Each side of a floor scrubber has a depth camera under a screwed-on cover. The camera needs a support that sets its angle and keeps it from moving.

Datum: the flat wall on which the cover stands, at the cover's centre.

- Cover: 140 x 58 mm outside at the wall, 2.8 mm thick, sides drawn in by 6 degrees. Its roof slopes 29 degrees across the short side, from 5 to 35 mm high outside.
- Its two screw bosses, up to 13.5 mm thick, stand 55 mm either side of the centre.
- Camera: 90 x 22 x 14 mm, the four corners of its front rounded to 6 mm, 55 g. Its front lies against the inside of the sloping roof, at the centre. In its back are two M3 threads 45 mm apart and 5 mm deep, with the plug midway between them. The plug needs a 12 mm opening.
- The lead comes through a 10 mm hole in the wall at the centre.
- Indoors, with some vibration.

600 a year, the same for both sides.

The room inside the cover already has the right slope, so I let the part fill it. Its high side follows the cover's inside with 0.15 mm to spare, its sloping face lies 1 mm under the cover, and the cover traps it against the wall; it needs no screws of its own. It is 96 mm long, which just fits between the two screw bosses.

A pocket of 90.4 x 22.4 mm, 13 mm deep and square to the slope, holds the camera with its front 1 mm proud of the part's sloping face, so it touches the cover. The angle thus comes from the part and not from the fitter.

A sloping face only 0.15 mm under the cover would not be sure to hold the seat tight: sintered faces vary by some 0.3 mm, twice that, so some seats would rattle. At 1 mm under the cover it has room for soft foam tape 2 mm thick, stuck on beside the pocket, that presses the seat against the wall. Even where the face is 0.3 mm low, the tape is squeezed by 0.7 mm.

Two M3 screws enter from behind. Their heads sit in 7 mm bores and bear on 2.28 mm of material, so a 6 mm screw reaches 3.7 mm into the camera. A gap of 14 x 27 mm between them takes plug and lead. The plug stands square to the camera's back, so it leans toward the high side, and its edge meets the wall 18.6 mm from the centre; the gap runs to 20 mm. If it ended at 12 mm, its upper edge would be 4.3 mm from the plug's middle where it needs 6 mm.

With only 7.3 mm from the camera to the wall, the plug has to reach through the wall. Its middle gets there 11.8 mm from the centre, clear of the 10 mm hole. I therefore ask the wall's designer for an 18 mm hole, 13 mm from the centre on the high side, in place of that one; without it the plug does not fit.

Slope, pocket and bores all face the same way, so a mould that opens square to the slope would need no slides. But it would have to be paid for, and the solid upper side, some 12 mm thick, would have to be cored out against sink marks. Sintering PA12 makes the part without a tool, and both sides use the same part.

CAD program (CadQuery, mm):

```python
"""Camera seat. Carries a side camera."""

from math import atan2, cos, radians, sin, tan
import cadquery as cq

SIDES = (-1, 1)  # left, right
THIN = 2.28
CLEAR = {3: 3.4, 4: 4.5, 5: 5.5, 6: 6.6, 8: 9}
POD = (140, 58)
POD_HIGH = (7, 35)
POD_WALL = 2.8
CAMERA = (90, 22, 14)
CAMERA_HOLE_PITCH = 45

SLOPE = atan2(POD_HIGH[1] - POD_HIGH[0], POD[1] - 8)
POD_FACE = cq.Plane(origin=(0, 0, sum(POD_HIGH) / 2), xDir=(1, 0, 0), normal=(0, -sin(SLOPE), cos(SLOPE)))
CAMERA_HOLES = [(s * CAMERA_HOLE_PITCH / 2, 0) for s in SIDES]

lens = cq.Workplane(POD_FACE).workplane(offset=-POD_WALL)
camera_back = lens.workplane(offset=-CAMERA[2])

# the side profile: flat base, drafted wall at the high side, sloping top
front = -14
back = POD[1] / 2 - POD_WALL - 0.15
draft = tan(radians(6))
rise = tan(SLOPE)
middle = sum(POD_HIGH) / 2 - (POD_WALL + 1) / cos(SLOPE)  # room for the foam tape that presses the seat against the wall
top = (middle + back * rise) / (1 + draft * rise)

cradle = (
    cq.Workplane("YZ")
    .polyline([(front, 0), (back, 0), (back - top * draft, top), (front, middle + front * rise)])
    .close()
    .extrude(CAMERA[0] / 2 + 3, both=True)
)

pocket = cq.Sketch().rect(CAMERA[0] + 0.4, CAMERA[1] + 0.4).vertices().fillet(6)
cradle = cradle.cut(lens.placeSketch(pocket).extrude(-CAMERA[2]))

# for the plug, which leans to the high side, and its lead
cradle = cradle.cut(
    cq.Workplane("XY").center(0, 6.5).rect(14, 27).extrude(POD_HIGH[1])
)

# screw holes, with room for the heads from below
cradle = cradle.cut(camera_back.pushPoints(CAMERA_HOLES).circle(CLEAR[3] / 2).extrude(-13))
cradle = cradle.cut(
    camera_back.workplane(offset=-THIN).pushPoints(CAMERA_HOLES).circle(7 / 2).extrude(-13)
)

result = cradle
```
